Hang a whip antenna under a drone's front arm. The arm there is a smooth 32 mm sleeve, free between 240 and 283 mm from the aircraft's centre; a bolt head follows. The part must go on from the sleeve's end and stay put under vibration.

The antenna is 235 mm long and weighs 24 g. It screws onto a bulkhead jack whose axis is parallel to the arm and 27 mm below the arm's axis. The jack has a 6.35 mm thread, 12 mm long from its hexagon, which is 8 mm across flats. Its nut is 2 mm thick, and the antenna needs 5.5 mm of thread beyond that. The jack points outward, with its cable on the inboard side.

Air speed reaches 15 m/s, in rain. Two per aircraft make 100 a year.

A light antenna on a round sleeve calls for a simple clamp. The ring is 12 mm long and 38 mm outside, with a 32.1 mm bore. A 2 mm slit between two ears lets one M3 bolt close it.

The ears are on top and the antenna's wall is below. The slit therefore never cuts the wall that holds the jack.

That wall is 4 mm thick. With the 2 mm nut it leaves 12 − 4 − 2 = 6 mm of thread, enough for the antenna's 5.5 mm. The wall lies at the outer end of the ring, which leaves the space behind it for the jack's hexagon and cable. Its hole is 6.55 mm.

Ring, ears and wall point in different directions, so I sinter them as one piece in PA12. It needs no tool, and it flexes enough to close on the sleeve.

CAD program (FreeCAD, mm):

```python
"""Whip clip. The origin lies on the arm's axis, halfway along the ring; z points outward along the arm and y points up, so WHIP_Z is set along y."""

import FreeCAD as App
import Part
from FreeCAD import Vector

CLEAR = {2.5: 2.9, 3: 3.4, 4: 4.5, 6: 6.6}  # ISO 273, medium
GLUE_GAP = 0.1
SLEEVE_D = 32
HANGER_SLIT = 2
FOOT_D = 38
CLIP_L = 12
CLIP_BOLT = 23.5
NYLON_EARS = 12
WHIP_Z = -27
SMA_D = 6.35  # SMA, 1/4-36

X = Vector(1, 0, 0)
Y = Vector(0, 1, 0)
Z = Vector(0, 0, 1)


def slot(centre, along, across, length, width):
    """A round-ended face, length overall."""
    a = along * ((length - width) / 2)
    b = across * (width / 2)
    tip = along * (length / 2)
    return Part.Face(Part.Wire([
        Part.LineSegment(centre - a - b, centre + a - b).toShape(),
        Part.Arc(centre + a - b, centre + tip, centre + a + b).toShape(),
        Part.LineSegment(centre + a + b, centre - a + b).toShape(),
        Part.Arc(centre - a + b, centre - tip, centre - a - b).toShape(),
    ]))


def nylon_clamp(length, side):
    """A slit ring on the root sleeve, with its ears above (1) or below (-1)."""
    # The seams of the round faces lie in the slit
    clamp = Part.makeCylinder(FOOT_D / 2, length, Vector(0, 0, -length / 2))
    clamp = clamp.makeFillet(1.5, [e for e in clamp.Edges if isinstance(e.Curve, Part.Circle)])
    clamp = clamp.rotated(Vector(0, 0, 0), Z, side * 90)

    ears = slot(Vector(-NYLON_EARS / 2, side * (CLIP_BOLT - 5), 0), Y, Z, 19, 9)
    clamp = clamp.fuse(ears.extrude(X * NYLON_EARS))

    bore = Part.makeCylinder((SLEEVE_D + GLUE_GAP) / 2, length + 2, Vector(0, 0, -length / 2 - 1))
    clamp = clamp.cut(bore.rotated(Vector(0, 0, 0), Z, side * 90))

    slit_y = 0 if side > 0 else -FOOT_D
    clamp = clamp.cut(Part.makeBox(HANGER_SLIT, FOOT_D, length + 2,
                                   Vector(-HANGER_SLIT / 2, slit_y, -length / 2 - 1)))

    bolt = Part.makeCylinder(CLEAR[3] / 2, NYLON_EARS + 2,
                             Vector(-NYLON_EARS / 2 - 1, side * CLIP_BOLT, 0), X)
    return clamp.cut(bolt)


JACK_WALL = 4


def make_whip_clip():
    clip = nylon_clamp(CLIP_L, 1)
    z = CLIP_L / 2 - JACK_WALL
    wall = slot(Vector(0, WHIP_Z + 3, z), Y, X, 20, 14).extrude(Z * JACK_WALL)
    wall = wall.cut(Part.makeCylinder(FOOT_D / 2 - 2, JACK_WALL + 2, Vector(0, 0, z - 1)))
    wall = wall.cut(Part.makeCylinder(SMA_D / 2 + 0.1, JACK_WALL + 2, Vector(0, WHIP_Z, z - 1)))
    return clip.fuse(wall).removeSplitter()


result = make_whip_clip()
Part.show(result)
```
